- Hides the bolt head or nut at either end of an arm's pivot. It comes off by hand when the joint needs retightening.
- Datum: the mouth of the well that it closes.
- Well: 23 mm across at the mouth, narrowing by 2 degrees a side, 3.6 to 5.1 mm deep, with a 0.8 mm radius round the floor, in cast aluminium or plastic.
- Round the mouth is a flat seat, 28 mm across; some seats are sunk, with 29 mm free. A notch 6 mm wide and 1.5 mm deep is cut into the seat at one side.
- Inside, a 13 mm bolt head may stand 1.8 mm above the datum, and an 8 mm bolt end 2.2 mm; a long bolt on a thin washer brings that end to 2.9 mm.
- In plain view, black, some of them facing down.
- 480,000 a year.

The bolt stands out of the well, so a flat lid won't close. The cap is a shallow dome: a 0.8 mm edge and 4 mm of rise over 28 mm. With a 1.2 mm wall the inside is 3.6 mm high at the centre. A rise of 3 mm would give 2.6 mm there, which clears both the bolt end and the head at their nominal sizes. But an M8 x 50 bolt may be 0.5 mm long and its washer 0.2 mm thin: the end then stands 2.9 mm up and would lift that lower cap by about 0.5 mm. The 4 mm rise gives 3.3 mm of height over the edge of the bolt end, 0.4 mm more than it needs.

It is moulded in ABS, black right through, in a plain two-part mould.

A skirt 3.3 mm long goes into the well and stays clear of the floor of the shallowest one. A square end would foul the radius round that floor by 0.2 mm a side and could keep the cap off its seat, so the outer edge of the end has a 0.5 mm chamfer. The skirt follows the well's 2 degree taper and starts 0.08 mm oversize. Cast and moulded wells vary more than that, so eight small ribs stand 0.2 mm into the wall and crush to fit. They hold the cap when it faces down.

The 28 mm rim covers the seat and bridges the notch, where a fingernail or blade gets under it.

The part in CadQuery (millimetres):

```python
"""Joint cap."""

from math import hypot, radians, sqrt, tan
import cadquery as cq

CORE_DRAFT = 2
PRESS = 0.08  # interference of the skirt in the well, on the diameter
CRUSH_RIBS, CRUSH_R = 8, 0.5  # the skirt's ribs, which take up the scatter
CAP_CRUSH = 0.2
WELL_D = 23
CAP_D, CAP_RISE, CAP_LAND = 28, 4, 0.8  # the rise clears the end of a long bolt on a thin washer
CAP_WALL, CAP_SKIRT = 1.2, 3.3
CAP_CHAMFER = 0.5  # at the skirt's end, clears the radius round the well's floor


def crush_ribs(bore, length, crush):  # below z = 0; they lean inward, as a lead-in
    scale = (length - 0.5) / hypot(crush, length)
    section = cq.Face.makeFromWires(cq.Wire.makeCircle(CRUSH_R, cq.Vector(0, 0, 0), cq.Vector(0, 0, -1)))
    rib = cq.Solid.extrudeLinear(section, cq.Vector(-crush * scale, 0, -length * scale))
    return (
        cq.Workplane("XY")
        .polarArray(bore / 2 + crush - CRUSH_R, 0, 360, CRUSH_RIBS)
        .eachpoint(lambda loc: rib.moved(loc))
    )


diameter = CAP_D
rise = CAP_RISE
land = CAP_LAND
wall = CAP_WALL
bore = WELL_D
length = CAP_SKIRT
draft = CORE_DRAFT
crush = CAP_CRUSH

r, skirt, taper = diameter / 2, (bore + PRESS) / 2, length * tan(radians(draft))
ball = (r**2 + rise**2) / (2 * rise)
inside = skirt - taper - 0.75 * wall
centre = land + rise - ball  # height of the centre of both domes
under = centre + sqrt((ball - wall) ** 2 - (inside - taper) ** 2)
x_in, x_out = (inside - taper) / 2, r / 2  # a point midway on each dome

plug = (
    cq.Workplane("XZ")
    .polyline([(r, land), (r, 0), (skirt, 0), (skirt - taper, -length), (inside, -length), (inside - taper, under)])
    .threePointArc((x_in, centre + sqrt((ball - wall) ** 2 - x_in**2)), (0, land + rise - wall))
    .lineTo(0, land + rise)
    .threePointArc((x_out, centre + sqrt(ball**2 - x_out**2)), (r, land))
    .close()
    .revolve(360, (0, 0, 0), (0, 1, 0))
)
# the corner between skirt and dome is the smallest circle
plug = plug.edges("%CIRCLE").edges(cq.selectors.RadiusNthSelector(0)).fillet(wall / 3)
# the outer edge of the skirt's end is the larger circle of the lowest face
plug = plug.faces("<Z").edges(cq.selectors.RadiusNthSelector(-1)).chamfer(CAP_CHAMFER)

result = plug.union(crush_ribs(bore, length, crush))
```
